- Shelf for markers and wipers that slides along the bottom rail of a wall whiteboard. Hung and removed without tools.
- Datum: the rail's lower edge (y, up) and its back (z, forward). The wall is at z -3.
- Rail: front at z 20. Groove in its lower edge: mouth z 1.2 to 6, 3 deep. In front of the mouth, a slot from y 1.2 to 3 runs on to z 8.4 above a ledge.
- Shelf: at least 600 long and 45 deep in front of the rail, ending before z 97.
- Travel: 250 each way between stops 1357 apart.
- End caps add 6 to each end. Each has a 6.7 peg at y -0.5, z 75, and a 2 mm nib that drops 0.8 into the floor at z 54, 5.4 to 7.5 from the end. A key fills z 1.35 to 3.3 of the groove.
- Loads: 20 N resting; 100 N on the front edge for a moment.
- 20,000 a year.

The section is constant and the lean is severe, so I extrude it in 6063-T6, saw it to 738 mm, drill it and anodise it.

A hook rises into the groove and moves forward, so that its toe, 1.3 mm thick and 2 mm long, hangs on the ledge. The hook is 4.4 mm wide in the 4.8 mm mouth. A heel at the back presses up on the rail and takes the tilt. The flange lies 0.8 mm under the rail, so the lip can be raised a little to free the fit.

The floor is 3 mm thick near the rail and 1.7 mm from z 44 on, where 100 N has a lever of only 31 mm. There, about 38 mm of length holds the load at the 170 MPa yield.

The front edge is a 10 mm tube with a 1.5 mm wall. It stops markers, stiffens the edge and takes the cap's peg. A 4 mm slit underneath keeps the die flat. A 3 mm hole near each end takes the nib.

CAD program (CadQuery, mm):

```python
"""Tray."""

from math import radians, sqrt, tan
import cadquery as cq

SNUG = 0.15
RAIL_WALL = 1.2
TIP_R = 0.4
GROOVE_MOUTH = 4.8
LEDGE_Z = RAIL_WALL + GROOVE_MOUTH
TRAY_OVERALL, LIP_D, TRAY_DROP = 750, 10, 5.5
TRAY_D, TRAY_FLANGE = 80, 14
TRAY_T, TRAY_TIP_T, TRAY_FLAT_Z = 3, 1.7, 44  # thick at the rail, to bear a hand that leans on the lip
NECK_T, TOE_T, TOE_L = 2.4, 1.3, 2  # the hook that hangs in the rail's groove
FLANGE_GAP = 0.8  # under the rail: the lip can rise until the hook has the play of a sliding profile
LIP_WALL, LIP_SLIT = 1.5, 4  # the lip is a C, open underneath
NECK_Z = LEDGE_Z - SNUG - NECK_T
FLOOR_Y = TRAY_TIP_T - TRAY_DROP
LIP_Y, LIP_Z = LIP_D / 2 - TRAY_DROP, TRAY_D - LIP_D / 2
CAP_SEAT = 6
CLIP_Z = 54
NIB_HOLE_D = 3
NIB_HOLE_AT = 6.5
TRAY_L = TRAY_OVERALL - 2 * CAP_SEAT
NIB_HOLES_X = [side * (TRAY_L / 2 - NIB_HOLE_AT) for side in (-1, 1)]


def corners_at(body, *points):
    """The body's lengthwise edges at these points of its section."""
    edges = body.edges("|X")
    return body.newObject([edges.edges(cq.selectors.NearestToPointSelector((0, *point))).val() for point in points])


def tray_profile():
    """A heel and a hook under the rail, a step down to a tapering floor, and a round, open lip.

    The toe hangs on the groove's ledge and the heel bears up on the rail's back wall; a raised lip frees the fit.
    """
    step, mitre = TRAY_DROP - TRAY_T - FLANGE_GAP, TRAY_T * tan(radians(22.5))
    foot, under = TRAY_FLANGE + step, -FLANGE_GAP - TRAY_T
    neck, toe, top = NECK_Z + NECK_T, NECK_Z + NECK_T + TOE_L, RAIL_WALL + TOE_T
    hook = ((under, 0), (0, 0), (0, RAIL_WALL), (-FLANGE_GAP, RAIL_WALL + FLANGE_GAP), (-FLANGE_GAP, NECK_Z),
            (top, NECK_Z), (top, toe), (RAIL_WALL, toe), (RAIL_WALL, neck), (-FLANGE_GAP, neck))
    inner = (under, TRAY_FLANGE - mitre), (-FLANGE_GAP - step, foot)
    outer = (-FLANGE_GAP, TRAY_FLANGE), (-TRAY_DROP, foot - mitre)

    lip_r, bore_r = LIP_D / 2, LIP_D / 2 - LIP_WALL
    slit_low, slit_high = LIP_Z - LIP_SLIT / 2, LIP_Z + LIP_SLIT / 2
    lip_root = (FLOOR_Y, LIP_Z - sqrt(lip_r**2 - (FLOOR_Y - LIP_Y) ** 2))
    lip_end = (LIP_Y - sqrt(lip_r**2 - (LIP_SLIT / 2) ** 2), slit_high)
    bore_y = LIP_Y - sqrt(bore_r**2 - (LIP_SLIT / 2) ** 2)
    floor_end = (-TRAY_DROP, slit_low)

    body = (
        cq.Workplane("YZ", origin=(-TRAY_L / 2, 0, 0))
        .polyline([*hook, outer[0], inner[1], (FLOOR_Y, TRAY_FLAT_Z), lip_root])
        .threePointArc((LIP_Y + lip_r, LIP_Z), lip_end)
        .lineTo(bore_y, slit_high)
        .threePointArc((LIP_Y + bore_r, LIP_Z), (bore_y, slit_low))
        .lineTo(*floor_end)
        .lineTo(*outer[1])
        .lineTo(*inner[0])
        .close()
        .extrude(TRAY_L)
    )
    body = corners_at(body, *outer).fillet(TRAY_T)
    body = corners_at(body, *inner, lip_root).fillet(TRAY_T / 2)
    body = corners_at(body, *hook).fillet(TIP_R)
    return corners_at(body, floor_end, lip_end).fillet(TIP_R)


nib_holes = (
    cq.Workplane("XZ", origin=(0, -TRAY_DROP, 0))
    .pushPoints([(x, CLIP_Z) for x in NIB_HOLES_X])
    .circle(NIB_HOLE_D / 2)
    .extrude(-TRAY_TIP_T)
)

result = tray_profile().cut(nib_holes)
```
